Two rocking wheel carriers of a delivery robot turn on this shaft, one at each end. Datum: its middle, x along it.
- Held by two blocks, 25 mm wide, centred at x ±84, each with a 25 mm bore and an M6 set screw from above. It doesn't turn.
- Each carrier has plain plastic bushes of 20 mm bore, 39 mm long over their flanges, centred at x ±118. Flanges are 30 mm across.
- Motion: ±4 degrees, all day. Carriers must not wander along the shaft.
- Load: the wheels stand further out, so each end is bent with 36 N m at the inner flange; triple for shocks.
- Assembly: the blocks slide on from the ends, then the carriers.
- Near a wet-mopped floor. Yearly need: 200.

Everything slides on from the ends, so the shaft steps down outward: 24.95 mm in the blocks and 19.95 in the bushes. The shoulders at x ±98.4 locate the carriers. Each neck is 39.2 long, 0.2 more than the bushes over their flanges, so a washer screwed to the end leaves the carrier free to rock.

The worst section is the neck's root. A shock of 108 N m gives 108,000 / 780 = 138 MPa there, before the notch effect. The root radius can be only 0.4 mm, as the bush flange sits against the shoulder, so I choose 42CrMo4 rather than mild steel.

The shaft is turned from bright bar and the body is ground to slide in the blocks. M8 threads 21 deep take the end screws; they end well short of the loaded root. It is zinc plated.

The part in FreeCAD (millimetres):

```python
"""Pivot shaft, drawn from its middle with its length along z, which is the brief's x."""

import math
import FreeCAD as App
import Part
from FreeCAD import Vector

SIDES = (-1, 1)
PX = Vector(1, 0, 0)
PZ = Vector(0, 0, 1)
NZ = Vector(0, 0, -1)


def tan(degrees):
    return math.tan(math.radians(degrees))


POST_THREAD = 21
POST_DRILLED = 26
TRACK = 396
BRAKE_BACK = -62
LEAD_IN = 0.5
CARRIER_T = 36
CARRIER_X = TRACK / 2 + BRAKE_BACK - CARRIER_T / 2
BUSH_BORE = 20
BUSH_FLANGE = 1.5
SHAFT_D, SHAFT_FILLET, SHAFT_PLAY, END_PLAY = 25, 0.4, 0.05, 0.1
SHAFT_SHOULDER, SHAFT_END = (CARRIER_X + side * (CARRIER_T / 2 + BUSH_FLANGE + END_PLAY) for side in SIDES)


def blind_hole(d, deep, drill, drilled):
    """A tapped or reamed hole from z = 0 down, with the drilled hole and its point below it."""
    bore = Part.makeCylinder(d / 2, deep, Vector(0, 0, 0), NZ)
    core = Part.makeCylinder(drill / 2, drilled - deep, Vector(0, 0, -deep), NZ)
    point = Part.makeCone(drill / 2, 0, drill / 2 / tan(59), Vector(0, 0, -drilled), NZ)
    return bore.multiFuse([core, point]).removeSplitter()


def m8_hole():
    return blind_hole(8, POST_THREAD, 6.8, POST_DRILLED)


SHAFT_NECK, SHAFT_BODY = (BUSH_BORE - SHAFT_PLAY) / 2, (SHAFT_D - SHAFT_PLAY) / 2
NECK_END = SHAFT_END - 1.5

hole = m8_hole()

body = Part.makeCylinder(SHAFT_BODY, 2 * SHAFT_SHOULDER, Vector(0, 0, -SHAFT_SHOULDER))
body = body.makeChamfer(LEAD_IN, [e for e in body.Edges if isinstance(e.Curve, Part.Circle)])
neck = Part.makeCylinder(SHAFT_NECK, 2 * NECK_END, Vector(0, 0, -NECK_END))
tips = [Part.makeCone(SHAFT_NECK, SHAFT_NECK - LEAD_IN, SHAFT_END - NECK_END, z * NECK_END, z) for z in (NZ, PZ)]
shaft = body.multiFuse([neck, *tips]).removeSplitter()

roots = [
    e for e in shaft.Edges
    if isinstance(e.Curve, Part.Circle)
    and abs(e.Curve.Radius - SHAFT_NECK) < 0.01
    and abs(abs(e.CenterOfMass.z) - SHAFT_SHOULDER) < 0.01
]
shaft = shaft.makeFillet(SHAFT_FILLET, roots)  # the roots of both shoulders

shaft = shaft.cut(hole.rotated(Vector(0, 0, 0), PX, 180).translated(NZ * SHAFT_END))
shaft = shaft.cut(hole.translated(PZ * SHAFT_END))

result = shaft
Part.show(result)
```
